This piece joins a dryer's motor to its bowl and houses the shaft seals. Heights run from the bowl face toward the motor; 270 degrees is down.

- Bowl: four 1/4 inch socket screws, driven from the motor side, on a 125 mm circle at 60, 120, 240 and 300 degrees. A rubber ring, 47 × 57 × 3 mm, seals here at 20% squeeze.
- Motor bell: 114 mm wide, face at 26 mm; pilot 59.95 mm, 4.7 mm long; four M5 threads on radius 36.5 mm, at 45 degrees and every 90.
- On the axis: a 25 mm shaft, a gas ring 40.1 × 11.5 mm, then a lip seal 40 × 7 mm ending at 21 mm.
- Nitrogen: M5 barb at 270 degrees, feeding the gas ring between 6.1 and 12.1 mm.
- Leakage behind the seal must reach a 4 mm hole in the bell at radius 36.5 mm, 270 degrees.
- Load: 150 N, 100 mm in front. Deionized water, 20 to 80 °C.
- 300 a year.

Deionized water wets the face, so the flange is 316L, turned from a slug, drilled from both sides and passivated.

The rubber ring sits in a groove 2.4 mm deep, which gives the 20% squeeze. The groove is 7.5 mm wide for a 5 mm ring, so the rubber has room to spread. All screws lie outside it and stay dry.

A 40 mm bore takes gas ring and seal. A 2.5 mm lip with a 27 mm hole stops them toward the bowl.

The bowl screws sink 6.5 mm into a 12.5 mm rim, leaving 6 mm under their heads. Their recesses, 12.7 mm wide, cut slightly into the 114 mm boss. The M5 screws enter from the bowl side, in recesses 10 mm deep.

A 4.2 mm gun-drilled hole at 7 mm height brings in the nitrogen, with 2.5 mm of metal left under the ring's groove. A 5 mm wide channel at the bottom leads leakage outward to the bell.

The part in CadQuery (millimetres):

```python
"""Flange."""

import math
import cadquery as cq

TAP_DRILL = {3: 2.5, 4: 3.3, 5: 4.2, 6.35: 5.1, 16: 14.5}
CLEARANCE = {3: 3.4, 4: 4.3, 5: 5.5}
EDGE = 0.5  # usual chamfer
PORT = 5
PORT_TAP = 7.5
GASKET_R = 26
SEAT_W = 7.5
SEAT_DEPTH = 2.4
FLANGE_D, FLANGE_T, FLANGE_H, FLANGE_BLEND = 149, 12.5, 26, 1.2
BOLT_R, BOLT_ANGLES = 62.5, (60, 120, 240, 300)
RECESS_D, RECESS_DEPTH, BOLT_HOLE = 12.7, 6.5, 7  # for 1/4 inch socket screws
PURGE_Z = 7
LIP_T = 2.5
LIP_BORE = 27
SEAL_D = 40
PILOT_D = 60
PILOT_H = 5
FLANGE_SCREW_R, FLANGE_SCREW_SEAT, FLANGE_SCREW_RECESS = 36.5, 10, 10
BELL_D = 114
VENT_R = 36.5
WEEP_W = 5


def radial(r, angle):
    return (r * math.cos(math.radians(angle)), r * math.sin(math.radians(angle)))


def circle(r, count, start=45):
    return [radial(r, start + 360 * i / count) for i in range(count)]


BOLTS = [radial(BOLT_R, a) for a in BOLT_ANGLES]
FLANGE_SCREWS = circle(FLANGE_SCREW_R, 4)

blend = FLANGE_BLEND
blend_mid = blend * (1 - math.sqrt(0.5))

floor = FLANGE_H - PILOT_H
flange = (
    cq.Workplane("XZ")
    .moveTo(LIP_BORE / 2, 0)
    # gasket seat
    .lineTo(GASKET_R - SEAT_W / 2, 0)
    .lineTo(GASKET_R - SEAT_W / 2, SEAT_DEPTH)
    .lineTo(GASKET_R + SEAT_W / 2, SEAT_DEPTH)
    .lineTo(GASKET_R + SEAT_W / 2, 0)
    # rim
    .lineTo(FLANGE_D / 2 - EDGE, 0)
    .lineTo(FLANGE_D / 2, EDGE)
    .lineTo(FLANGE_D / 2, FLANGE_T - EDGE)
    .lineTo(FLANGE_D / 2 - EDGE, FLANGE_T)
    # boss
    .lineTo(BELL_D / 2 + blend, FLANGE_T)
    .threePointArc(
        (BELL_D / 2 + blend_mid, FLANGE_T + blend_mid),
        (BELL_D / 2, FLANGE_T + blend),
    )
    .lineTo(BELL_D / 2, FLANGE_H - EDGE)
    .lineTo(BELL_D / 2 - EDGE, FLANGE_H)
    # pilot, seal and lip bores
    .lineTo(PILOT_D / 2 + EDGE, FLANGE_H)
    .lineTo(PILOT_D / 2, FLANGE_H - EDGE)
    .lineTo(PILOT_D / 2, floor)
    .lineTo(SEAL_D / 2 + EDGE, floor)
    .lineTo(SEAL_D / 2, floor - EDGE)
    .lineTo(SEAL_D / 2, LIP_T)
    .lineTo(LIP_BORE / 2, LIP_T)
    .close()
    .revolve(360, (0, 0), (0, 1))
)

flange = (
    flange.faces(">Z")
    .workplane()
    .pushPoints(BOLTS)
    .cboreHole(BOLT_HOLE, RECESS_D, FLANGE_H - FLANGE_T + RECESS_DEPTH)  # also scallops the boss
)
flange = (
    flange.faces("<Z")
    .workplane()
    .pushPoints(FLANGE_SCREWS)
    .cboreHole(CLEARANCE[5], FLANGE_SCREW_RECESS, FLANGE_SCREW_SEAT)
)

# nitrogen to the labyrinth
purge = cq.Workplane("XZ", origin=(0, -FLANGE_D / 2, PURGE_Z))
flange = flange.cut(purge.circle(PORT / 2).extrude(-PORT_TAP))
flange = flange.cut(purge.circle(TAP_DRILL[PORT] / 2).extrude(-FLANGE_D / 2))

# weep channel
flange = flange.cut(
    cq.Workplane("XY", origin=(0, -PILOT_D / 2, floor))
    .slot2D(2 * (VENT_R - PILOT_D / 2) + WEEP_W, WEEP_W, 90)
    .extrude(PILOT_H)
)

result = flange
```
